All four wheels of a 300 kg outdoor vehicle brake at up to 82 N m each, and one disc has to suit front hubs and rear hub motors alike, 800 a year. Both offer a spigot of 57.8 diameter and four M8 screws on a 78 mm circle. The caliper's pads are centred 76 from the axle and begin at a radius of 66; its slot is 4.6 wide and 87 deep from the axle. The hardest duty is a descent of 10 m on 20 degrees at 5 km/h, which puts about 2.5 kJ into each disc. The vehicle may stand parked in the rain for days.

Rust on a parked disc would grab and score the pads, so I use stainless 420, which also hardens. The blank is laser cut, hardened to 35 HRC between plates to keep it flat, and ground on both faces to 4 mm. That leaves 0.3 on each side in the caliper's slot.

The diameter is 170, 2 short of the slot's end on the radius. Heat doesn't ask for more: 2.5 kJ warms some 0.54 kg of steel by about 10 K, so a plain solid disc will do.

The 58 mm bore centres on the spigot and four 8.5 mm holes take the screws. At 82 N m each screw passes on 530 N. Four slots between the screws save weight inside the pads' track. Two rows of twelve 6 mm holes, one in the middle of the track and one at its inner edge, let water out from under the pads.

The part in FreeCAD (millimetres):

```python
"""Brake disc."""

import math

import FreeCAD as App
import Part
from FreeCAD import Vector

DISC_D = 170
DISC_T = 4
DISC_BORE = 58
DISC_CIRCLE = 78


def on_circle(d, count, start=45):
    angles = [math.radians(start + 360 * k / count) for k in range(count)]
    return [Vector(d / 2 * math.cos(a), d / 2 * math.sin(a), 0) for a in angles]


def slot(x, length, width):
    r = width / 2
    h = length / 2 - r
    wire = Part.Wire([
        Part.LineSegment(Vector(x + r, -h, 0), Vector(x + r, h, 0)).toShape(),
        Part.Arc(Vector(x + r, h, 0), Vector(x, h + r, 0), Vector(x - r, h, 0)).toShape(),
        Part.LineSegment(Vector(x - r, h, 0), Vector(x - r, -h, 0)).toShape(),
        Part.Arc(Vector(x - r, -h, 0), Vector(x, -h - r, 0), Vector(x + r, -h, 0)).toShape(),
    ])
    return Part.Face(wire).extrude(Vector(0, 0, DISC_T))


disc = Part.makeCylinder(DISC_D / 2, DISC_T)

cutters = [Part.makeCylinder(DISC_BORE / 2, DISC_T)]
cutters += [Part.makeCylinder(8.5 / 2, DISC_T, p) for p in on_circle(DISC_CIRCLE, 4)]
cutters += [slot(49, 34, 13).rotated(Vector(0, 0, 0), Vector(0, 0, 1), 90 * k) for k in range(4)]
cutters += [
    Part.makeCylinder(3, DISC_T, p)
    for p in on_circle(DISC_D - 18, 12, start=0) + on_circle(DISC_D - 36, 12, start=15)
]

result = disc.cut(cutters)
Part.show(result)
```
